A circuit board in a robot hand is held by one screw near its upper end, and two of its plugs sit at the lower end, some 38 mm away, centred 3.7 mm to one side of the board's middle and 6 mm to the other. When a fitter pushes a plug in, with perhaps 20 N, the board must not bend. Behind it lie two parallel motors, 10 mm across, with their axes 10.5 mm apart and 7.3 mm behind the board's rear face. Design a support that stands on the motors and backs the board there. It must come away when a motor is changed. The place is dry and indoors, and 800 supports are needed a year.

The groove between the two motors is a natural seat, so the support is a small wedge that drops into it, with a wing over each motor. Two hollows of 10.05 mm diameter match the motor cases and centre it without screws. Its front face, 16 × 5 mm, lies flush against the board: even if a plug's 20 N bears on only a quarter of these 80 mm², that is 1 MPa, which nylon carries easily. The wings are there for the plugs. A face only 4.4 mm wide would end 2.2 mm from the middle, and the two plugs would push 1.5 and 3.8 mm beyond its edges, so the board would tip over them and twist. At 16 mm the face reaches over both motors, at least 2.2 mm thick, and ends 2 mm beyond the centre of the farther plug, so it backs both.

The wedge reaches to 2.5 mm in front of the motors' axes, where it is still 1.8 mm wide. PA12 also insulates the board from the steel cases.

The piece is too small and too curved to be worth clamping in a mill, so it is sintered from powder, many in one build. A dab of silicone on the motors holds it and peels off later.

The part in CadQuery (millimetres):

```python
"""Board saddle. Sits in the groove between the two motors, reaches over both and backs the circuit board at its lower end.

x runs across the motors from the middle between them, y toward the board, z along the motors.
The motors' axes (SIDE_SCREW) lie at y = 0.2, the board's rear face (MODULE_FRONT) at y = 7.5.
"""

import cadquery as cq

SIDE_SCREW = (5.25, 0.2)
MODULE_FRONT = 7.5
SIDE_MOTOR = (10, 33)
SADDLE = (8, 5)  # half width, which backs both plugs, and length


def either_side(point):
    return [(-point[0], point[1]), point]


half, length = SADDLE
rear = SIDE_SCREW[1] + 2.5

result = (
    cq.Workplane("XY", origin=(0, rear, 0))
    .box(2 * half, MODULE_FRONT - rear, length, centered=(True, False, False))
    .faces(">Z")
    .workplane(origin=(0, 0, 0))
    .pushPoints(either_side(SIDE_SCREW))
    .hole(SIDE_MOTOR[0] + 0.05)
)
```
